Cables cross a robot's elbow joint through the middle of a greased gearbox. Your part is the wall between them. It stays fixed in the lower arm while the elbow turns round it, 266 degrees in all, at up to 180 degrees a second.

Measure from the floor of the arm's outer pocket, toward the elbow:
- 0 to 40: a 40 mm bore in the aluminium arm, your only support;
- 40 to 133: gear parts with a 43 mm bore, which turn from 75 on;
- 137.5 to 144.5: a rubber shaft seal for 40 mm, fixed in the elbow.

Beyond the seal there is free space. On the pocket's side you have a 72 mm circle. A push-in plastic bush with a 1.5 mm wall goes into each end, and 30 mm must stay clear inside it. It is fitted from the pocket's side. 200 a year.

A seal lip runs on this pipe for life, so the surface there must be hard and smooth. I turn it from 42CrMo4 tube, induction-harden the seal's track, and grind it together with the seat.

The bore is 34 mm. With the bushes in, 31 mm stays clear. The outside is 40.05 mm over 37 of the 40 mm that sit in the arm, a press fit, and 39.9 mm from the arm's far side to the taper at the end. The long part therefore slides through the arm's bore without scraping its track, and clears the turning gears by about 1.5 mm all round. The wall is 3 mm.

A collar, 47 mm across and 5 mm thick, lands on the pocket's floor and sets the depth. The far end reaches 148 mm, which is 3.5 mm past the seal. The pipe comes from the grease side, against the lip, which a blunt end can fold back: a plain 1 mm chamfer would leave the end 37.9 mm across. So the last 2.5 mm taper to 37 mm, at 30 degrees to the axis; that taper begins 1 mm past the seal. Inside it, the bore's own chamfer leaves 0.5 mm of flat end for the bush to stop on.

The press seat has a taper too. A square step, 0.075 mm high, would shave the aluminium on its way in, so the 3 mm that enter first rise from 39.9 to 40.05 mm.

CAD program (CadQuery, mm):

```python
"""J3 pipe, for the elbow joint. The floor of the arm's pocket is at z = 160, and the elbow lies toward -z."""

import cadquery as cq

PRESS = 0.05  # on a pipe
J3_SEAT = 120
J3_PIPE_D = 40
POCKET_FLOOR = 160

START, END = 12, 165
EDGE = 1  # chamfer
BORE_R = 34 / 2
COLLAR_R = 47 / 2
PIPE_R = (J3_PIPE_D - 0.1) / 2
PRESS_R = (J3_PIPE_D + PRESS) / 2

# The first cone opens the seal's lip, and the second leads the press seat into the arm
J3_PIPE = [
    ((J3_PIPE_D - 3) / 2, START),
    (PIPE_R, 14.5),
    (PIPE_R, J3_SEAT),
    (PRESS_R, J3_SEAT + 3),
    (PRESS_R, POCKET_FLOOR),
    (COLLAR_R - EDGE, POCKET_FLOOR),
    (COLLAR_R, POCKET_FLOOR + EDGE),
    (COLLAR_R, END - EDGE),
    (COLLAR_R - EDGE, END),
    (BORE_R + EDGE, END),
    (BORE_R, END - EDGE),
    (BORE_R, START + EDGE),
    (BORE_R + EDGE, START),
]

result = cq.Workplane("XZ").polyline(J3_PIPE).close().revolve(360, (0, 0), (0, 1))
```
